A slider on plastic bearings travels along a polished tube, and its user will never grease it. Each end of the slider needs a small store that keeps wiping a film on to the tube.

- Tube: 16.6 mm outside.
- Pocket in the bearing: 21.6 mm across and 2.6 mm deep, open at one end.
- A flat washer with a 17.7 mm hole closes the pocket.
- Motion: up to 500 mm/s in both directions, at -10 to 60 °C.
- Drag must be low, because the whole cylinder has to start with 28 N of thrust.
- The piece must not turn or rattle in its pocket.
- 40,000 a year.

Felt soaks up grease, gives it off slowly and follows the tube with light pressure. A flat ring cut on a steel-rule die is enough, and it is soaked before fitting.

The hole is 15.8 mm, so the felt presses on the 16.6 mm tube with 0.4 mm of squeeze all round and keeps contact as the slider shifts within its play. The outside matches the pocket at 21.6 mm.

At 3 mm the ring is 0.4 mm thicker than the pocket is deep. The washer presses it down, which stops it from turning or rattling. Both squeezes are small to limit drag, but felt varies, so the starting force has to be tested with greased rings in place.

The model, in FreeCAD:

```python
"""Lube retainer."""

import FreeCAD as App
import Part
from FreeCAD import Vector

RETAINER_D, RETAINER_HOLE, RETAINER_T = 21.6, 15.8, 3  # free size: it hugs the tube and presses on the washer
outside = RETAINER_D
hole = RETAINER_HOLE
thickness = RETAINER_T
edge = 0

ring = Part.makeCylinder(outside / 2, thickness).cut(Part.makeCylinder(hole / 2, thickness))
if edge:
    ring = ring.makeChamfer(edge, [e for e in ring.Edges if isinstance(e.Curve, Part.Circle)])

result = ring
Part.show(result)
```
